Each arm of the waiter robot needs a bone inside its cover. Take the shoulder's axis as datum, with distances measured forward.

- At the datum the end of a 25 mm square shoulder beam meets the bone from the side.
- The hand slides on from the front. Its socket is 25.5 mm square, runs from 236 to 386 mm and lies level, 36 mm below the shoulder. One 4.2 mm tapping screw holds it from below, at 335 mm.
- Up to three leads, with small plugs on, run through from the rear. They enter the arm through an 18 mm hole centred 25 mm behind the datum, which must stay clear.

Worst load: a guest leans on the tray's front corner. With the meal, that puts about 75 N m on one arm at the shoulder. The arm never moves. We build 400 a year.

The hand's socket suits a 25 mm square bar, the shoulder beam is 25 mm too, and the leads want a hollow bone, so this is 25 x 25 x 2 mm steel tube. At the shoulder 75,000 N mm on a section modulus of about 1,230 mm³ gives 61 MPa, a quarter of the yield strength. Steel also welds easily to the beam.

Two opposite bends of 25 degrees bring the tube down by 36 mm. Their radius is 75 mm, three times the tube's size, which is gentle on the walls and lets the plugs slide through. Both bends are finished about 140 mm ahead, so the hand's socket sees only straight tube.

The rear end stops 16 mm behind the axis, right at the edge of the lead hole, and stays open. The front end is at 385 mm. A 3.3 mm pilot hole for the hand's screw goes through the lower wall only.

The model, in build123d:

```python
"""Arm tube."""

import math
from build123d import *

DOWN = (Align.CENTER, Align.CENTER, Align.MAX)
WRIST_DROP = 36
TUBE_WALL = 2
TUBE_R = 3
ARM_TUBE = 25
ARM_TUBE_START, ARM_TUBE_BEND_Y, ARM_TUBE_END, ARM_TUBE_R, ARM_TUBE_ANGLE = 16, -30, -385, 75, 25
HAND_SCREW_Y = -335
HAND_SCREW_PILOT = 3.3


def square_tube(size, wall=TUBE_WALL, corner=TUBE_R):
    with BuildSketch() as section:
        RectangleRounded(size, size, corner)
        RectangleRounded(size - 2 * wall, size - 2 * wall, corner - wall, mode=Mode.SUBTRACT)
    return section.sketch


def arm_tube_corners():
    run = WRIST_DROP / math.tan(math.radians(ARM_TUBE_ANGLE))
    first = ARM_TUBE_BEND_Y - ARM_TUBE_R * math.tan(math.radians(ARM_TUBE_ANGLE / 2))
    return (ARM_TUBE_START, 0), (first, 0), (first - run, -WRIST_DROP), (ARM_TUBE_END, -WRIST_DROP)


with BuildPart() as tube:
    with BuildLine(Plane.YZ):
        FilletPolyline(*arm_tube_corners(), radius=ARM_TUBE_R)
    with BuildSketch(Plane.XZ.offset(-ARM_TUBE_START)):
        add(square_tube(ARM_TUBE))
    sweep()
    with Locations((0, HAND_SCREW_Y, -WRIST_DROP)):
        Cylinder(HAND_SCREW_PILOT / 2, ARM_TUBE, align=DOWN, mode=Mode.SUBTRACT)

result = tube.part
```
